A 14 g battery slides into a drone's bay from the tail until a latch rises behind it. Keep it from rattling, and press it back against the latch.

Datum: the bay's front wall at floor level, on the centreline. The cell's nose is 16.5 mm wide and 6.7 mm high, with 0.7 mm bevels. Latched, it stands 2.8 mm from the wall. To let the latch rise, the user pushes it in to 2.1 mm, where two fixed stops catch it. The stops are 13.2 mm apart, and the bay is 7.3 mm high.

A knock on the nose throws the cell forward with about 3 N; the stops may take that. The cell is changed after every flight. 30,000 bays a year.

What's wanted is a weak spring with 0.7 mm of spare travel, in a gap under 3 mm. Foam does that in one piece, so I cut it from self-adhesive sheet and stick it to the front wall.

It is 4 mm thick. Latched, it is squeezed to 2.8 mm, or 30%, which holds the cell against the latch. Pushed home it reaches 2.1 mm, about half its thickness, and then the stops take over. A hard knock therefore can't crush it flat.

At 12 mm wide it passes between the stops with 0.6 mm on each side. At 5.5 mm high it covers the full height of the nose's flat and stays clear of floor and roof. The corners have 0.6 mm radii for the steel-rule die.

The part in CadQuery (millimetres):

```python
"""Battery pad, drawn lying flat: x is its height in the bay, y its width, and z points from the front wall to the tail.
The origin is the middle of the stuck face, 3.35 mm above the brief's datum."""

import cadquery as cq

BATTERY_PAD = (5.5, 12, 4)
PAD_R = 0.6


def sheet_pad(length, width, thickness):
    return (
        cq.Workplane("XY")
        .box(length, width, thickness, centered=(True, True, False))
        .edges("|Z")
        .fillet(PAD_R)
    )


result = sheet_pad(*BATTERY_PAD)
```
